This is the floor of a closed box, 60 mm wide and 21 mm high, that forms the spine of a 1.4 kg aircraft. The box resists the twist between front and rear wing. The main undercarriage hangs below its floor.

x is measured forward from the tail, y from the centre line.

- Side walls: inner faces at y ±28.5, 1.5 mm thick. Their lower edges may be notched.
- End frames stand on the floor. Their outer faces are at x 426.3 and 789.8. Each has a notch at its foot, 20 mm wide and 10 mm high, for the battery lead.
- The undercarriage's mounting block bears on the underside at x 476. Two 2.2 mm screws hold it, at x 467.5 and 484.5, y 0, driven from above.
- A 2 mm stiffening plate, 28 mm long, will lie on the floor above the block and reach from wall to wall.
- A landing pushes up with 42 N at each of two wheels. Twist on the box is 0.7 N m.
- Quantity: 1,000 a year.

As one wall of a torsion box the floor works in shear, so it should be continuous and glued along its whole edge. I cut it by laser from 1.5 mm birch plywood, 363.5 mm long and 57 mm wide, with no windows.

It runs under both end frames to their outer faces. The frames then stand on it and close the box, but for the notches at their feet.

Five tabs on each side, 14 mm long, reach through the walls and finish flush with their outer faces at 60 mm. They place the floor while the glue sets, and pass shear directly into the walls.

The landing load would bend so thin a sheet between the walls. The stiffening plate above takes that load across to them, so I do not thicken the whole floor for one spot. The only holes are two of 2.4 mm, which let the undercarriage's screws pass freely and clamp floor and plate to the block.

CAD program (build123d, mm):

```python
"""Keel. The box's floor."""

from build123d import *

FRONT_X = 758
REAR_X = 396
SHAFTS_X = (FRONT_X, REAR_X)
MAIN_WHEEL_X = 476
GEAR_SCREWS = 8.5
RAIL_T = 1.5
BOX_SKIN = 1.5
TAB_L = 14
RAIL_Y, RAIL_OUT = 28.5, 30
BOX_TABS = (456, 520, 580, 640, 690)
FORMER_AHEAD = 31
FORMERS_X = [wing + FORMER_AHEAD for wing in SHAFTS_X]
BOX_X = (FORMERS_X[1] + RAIL_T / 2, FORMERS_X[0] - RAIL_T / 2)  # between the formers
NOSE_START = BOX_X[1] + RAIL_T


def tray_outline(span, tabs):
    """A plate between the rails, with tabs through them."""
    with BuildSketch() as outline:
        with Locations((sum(span) / 2, 0)):
            Rectangle(span[1] - span[0], 2 * RAIL_Y)
        with Locations(*[(x, 0) for x in tabs]):
            Rectangle(TAB_L, 2 * RAIL_OUT)
    return outline.sketch


MAIN_GEAR_SCREWS = [(MAIN_WHEEL_X + way * GEAR_SCREWS, 0) for way in (-1, 1)]

with BuildPart() as keel:
    with BuildSketch():
        add(tray_outline((BOX_X[0] - RAIL_T, NOSE_START), BOX_TABS))
        with Locations(*MAIN_GEAR_SCREWS):
            Circle(1.2, mode=Mode.SUBTRACT)
    extrude(amount=BOX_SKIN)

result = keel.part
```
